Please draw one pad that serves all four castors of a rack carrier; with 300 vehicles a year that makes 1,200.

The castor's top plate is 100 × 84 and 4 thick, with four M8 screws at 80 × 60, put in from below. The pad sits on it and is welded to the part above. In front, that is an upright 15 mm plate along the pad's long centre line. At the rear, it is an upright 12 mm plate along the short direction, its middle 21 mm off the pad's centre. The front plate's weld has to pass round the pad's ends.

A castor carries up to 1.9 kN, and its contact trails 25 mm in any direction.

The rear position decides the thickness, because the upright plate stands off centre. With the castor swung away from it, the load acts 25 + 15 = 40 mm from the plate's near face. That gives 76 N m across a width of 84. At 12 mm thick the stress is 76,000 / 2,016 = 38 MPa, modest for S355 beside a weld.

Twelve also gives the M8 threads one and a half diameters. An M8 × 16 screw through the 4 mm castor plate ends flush with the top, clear of the welds.

The pad is 104 × 84: 2 mm longer than the castor's plate at each end, with corners of 10. It is laser cut, and the holes are tapped after welding so that heat doesn't spoil the threads.

CAD program (build123d, mm):

```python
"""Castor pad."""

from build123d import *

CASTOR_PLATE, CASTOR_HOLES, PAD_L, PAD_T = (100, 84, 4), (80, 60), 104, 12


def grid(dx, dy, centre=(0, 0)):
    """The corners of a rectangle; two points if one side is 0."""
    return list(dict.fromkeys((centre[0] + i * dx / 2, centre[1] + j * dy / 2) for j in (-1, 1) for i in (1, -1)))


def holes(d, points=((0, 0),)):
    with Locations(*points):
        Hole(d / 2)


with BuildPart() as pad:
    with BuildSketch():
        RectangleRounded(PAD_L, CASTOR_PLATE[1], 10)
    extrude(amount=PAD_T)
    holes(8, grid(*CASTOR_HOLES))

result = pad.part
```
